This cover shuts the rotary valve of an exchange burette and holds it in the casing. Depths run back from the valve's rear face, other positions from the stem's axis.

- Valve: M3 threads 11 mm left and right; its face ends 14 mm below the axis.
- Spring: 12 mm outside, 8.8 mm inside, pressing backward with 80 N all the time.
- Stem: 6 mm. From 2.2 mm back it has a flat 1 mm off the axis, which faces left at one end of the quarter turn and down at the other, seen from behind. The cover must stop it within about 3° beyond either end of its quarter turn, against 150 N mm.
- Casing: opening 44.4 mm across, with a snap groove 0.24 mm deep at 2 mm. It ends at 5 mm.
- Magnet, 6 x 3 mm: 15.5 mm below the axis, 7 mm left or right according to burette size, read from behind.

It may meet spilt titrant and ethanol. 1,500 a year.

One moulding can be lid, stem guide, stop and magnet holder. Glass-filled PP resists spilt titrant, and the filling limits creep under the lasting 80 N.

- **Plate.** It is 2.2 mm thick, stiffened by a 2 mm rim and a 10 mm hub, both 4.8 mm high. They end 0.2 mm inside the casing's face.
- **Fixing.** Two screws carry the spring's load into the valve. A bead round the rim catches 0.24 mm in the casing's groove and holds the assembled valve there.
- **Stop.** The hub guides the stem with 0.1 mm of play per side. A square block fills one corner of its bore, with faces 1.05 mm off the axis. The stem's flat meets one face at each end of the turn. The block pushes the stem across its play, so the gap is 0.05 + 0.1 = 0.15 mm; at about 2.8 mm radius that is 3°. Faces at 1.15 mm would leave 0.15 + 0.1 = 0.25 mm, which is 5°, 2° more than allowed. The block sees 150 / 2.8 = 54 N.
- **Magnet.** Two pockets open toward the valve, whose lower edge overlaps the magnet by 1.5 mm and keeps it in. Behind it 1.65 mm of plastic remains.

The model, in build123d:

```python
"""Valve cover. Along z from the valve's rear face, with y down and x to the left seen from behind; it snaps into the casing."""

from math import radians, tan
from build123d import *

DRAFT = 0.6
SIDES = (-1, 1)
FLANGE_Y = (-26, 31)
VALVE_Z = 273
MAGNET_AT = (7, VALVE_Z - 15.5)
TANG_T = 2
BARREL_R = 21.7
VALVE_Y = (-8, 26)
STEM_D = 6
VALVE_SCREWS = [(s * 11, 0) for s in SIDES]
BEAD, GROOVE = 0.3, 0.24


def slope(degrees):
    return tan(radians(degrees))


def pin(d, tip, root, draft=DRAFT):
    """A boss or a cored hole: d across at its tip, widening toward its root."""
    way = Vector(root) - Vector(tip)
    plane = Plane(tip, z_dir=way)
    if not draft:
        return Solid.make_cylinder(d / 2, way.length, plane)
    return Solid.make_cone(d / 2, d / 2 + way.length * slope(draft), way.length, plane)


def post(d, at, tip, root, draft=DRAFT):
    return pin(d, (*at, tip), (*at, root), draft)


def block(x, y, z):
    """A box between pairs of coordinates."""
    return Solid.make_box(*(abs(b - a) for a, b in (x, y, z)), Plane((min(x), min(y), min(z))))


def outline(points):
    """A face inside (u, v) corners; a third number rounds that corner."""
    with BuildSketch() as face:
        Polygon(*[p[:2] for p in points], align=None)
        for u, v, radius in (p for p in points if len(p) > 2):
            fillet(face.vertices().sort_by_distance((u, v, 0))[0], radius)
    shape = face.face()
    return shape if shape.normal_at().Z > 0 else -shape


def turned(profile, plane=Plane.XZ, axis=Axis.Z):
    """The solid of revolution of an (r, z) profile."""
    with BuildPart() as body:
        with BuildSketch(plane):
            add(outline(profile))
        revolve(axis=axis)
    return body.part


def barrel_bore(y):
    return BARREL_R + y * slope(1)


COVER_BEAD_Y = VALVE_Y[1] + 2


def bead(r, at, high=BEAD):
    """Corners of a snap bead on a wall of radius r, or of its groove."""
    return [(r, at - 1), (r + high, at - 0.3), (r + high, at + 0.3), (r, at + 1)]


STOP_Y = VALVE_Y[1] + 2.7

high, r = FLANGE_Y[1] - VALVE_Y[1] - 0.2, barrel_bore(COVER_BEAD_Y) - BEAD + GROOVE
magnet = MAGNET_AT[0], VALVE_Z - MAGNET_AT[1]
with BuildPart() as cover:
    add(turned([(STEM_D / 2 + 0.1, 0), (r, 0), *bead(r, COVER_BEAD_Y - VALVE_Y[1]), (r, high), (r - 2, high), (r - 2, 2.2), (STEM_D / 2 + 2, 2.2), (STEM_D / 2 + 2, high), (STEM_D / 2 + 0.1, high)]))
    for s in SIDES:  # the pocket that holds a magnet tells the burette's size; the valve body keeps it in
        add(post(8.6, (s * magnet[0], magnet[1]), high, 1))
        add(post(6.15, (s * magnet[0], magnet[1]), 3.15, 0, 0), mode=Mode.SUBTRACT)
    stop = TANG_T / 2 + 0.05, STEM_D / 2 + 0.3  # the stem's play adds 0.1 to the gap at its flat
    add(block(stop, stop, (STOP_Y - VALVE_Y[1], high)))
    add([post(3.4, at, 0, high, 0) for at in VALVE_SCREWS], mode=Mode.SUBTRACT)

result = cover.part
```
